- Purpose: closes the outer side of a robot wheel, carries its outer bearing and holds the tyre on.
- Datum: the wheel's axis and the drum's outer joint face; outward is positive.
- Drum: 114.06 mm bore, with six M4 threads on a 124 mm circle. A ring in the bore ends at -3.2 mm.
- Bearing: 17 × 35 × 10 mm, from -3 to +7 mm. The fixed axle ends at +7.
- Tyre: its foot reaches a radius of 84.5 mm and stands 1 mm proud of the joint face; it must be pressed flush.
- Inner bearing: 41 mm further in, centre to centre, and must line up.
- Load on this bearing: about 80 N from weight, plus 410 N when 170 N pushes sideways at the floor.
- Water jets and grit outside; motor or brake inside.
- Quantity: 9,600 a year.

One piece has to be lid, bearing housing and rim flange, and 9,600 a year pays for a die. It is cast in A380 with walls of about 3 mm.

The flange reaches a radius of 84 mm and squeezes the tyre's foot by 1 mm as the six screws close. A 114 mm spigot, 3 mm long, centres the cover in the drum and stops 0.2 mm short of the ring inside.

Spigot and bearing seat are turned in one chucking, because their common centre is what lines up the two bearings. The seat is 34.98 mm, a press fit, with a shoulder at its outer end. The hub is closed, so no seal is needed there, and leaves 3 mm in front of the axle. The joint face gets liquid gasket before the cover is screwed on, which keeps water out of the drum.

Between hub and screw circle the face bulges outward and is hollow behind. The hollow's side walls taper so that the casting leaves the die.

The model, in CadQuery:

```python
"""Wheel cover. z is the wheel's axis and points outward; the drum's joint face, the brief's zero, lies at z = 20."""

import cadquery as cq

WHEEL_PCD = 124
RIM_FLANGE_R = 84
DRUM_FACE = 20
MOTOR_D = 114
WHEEL_BEARING = (17, 35, 10)
PRESS = 0.02
CLEAR = {3: 3.4, 4: 4.5, 5: 5.5, 6: 6.6}


def outline(points):
    """A polygon; a third number rounds that corner."""
    corners = [p[:2] for p in reversed(points)]
    sketch = cq.Sketch().polygon([*corners, corners[0]])
    for p in points:
        if len(p) > 2:
            sketch = sketch.vertices(cq.selectors.NearestToPointSelector((p[0], p[1], 0))).fillet(p[2]).reset()
    return sketch


def turned(profile):
    """Revolves (radius, z) corners about z."""
    return cq.Workplane("XZ").placeSketch(outline(profile)).revolve(360, (0, 0, 0), (0, 1, 0))


WHEEL_SEAT = WHEEL_BEARING[1] - PRESS


def cover_profile():
    """The wheel cover's half section, as turned."""
    spigot, seat = MOTOR_D / 2, WHEEL_SEAT / 2
    face = [(0, 33), (18, 33, 2), (20, 29, 1), (46, 28.5, 3), (52, 23, 2), (69, 23, 1), (72, 26, 1), (76, 26, 1.5),
            (78, 23, 1), (RIM_FLANGE_R - 0.2, 23, 1), (RIM_FLANGE_R, DRUM_FACE)]
    hollow = [(54, 17), (53.6, 20, 0.8), (51, 20, 2), (45, 25.5, 2), (21.4, 26, 1), (20.8, 17)]
    return [*face, (spigot, DRUM_FACE), (spigot, 17.5), (spigot - 0.5, 17), *hollow,
            (seat + 0.5, 17), (seat, 17.5), (seat, 27), (15, 27), (14.7, 30, 1), (0, 30)]


wheel_screws = (
    cq.Workplane("XY", origin=(0, 0, DRUM_FACE))
    .polarArray(WHEEL_PCD / 2, 14, 360, 6)
    .circle(CLEAR[4] / 2)
    .extrude(24 - DRUM_FACE)
)
cover = turned(cover_profile()).cut(wheel_screws)

result = cover
```
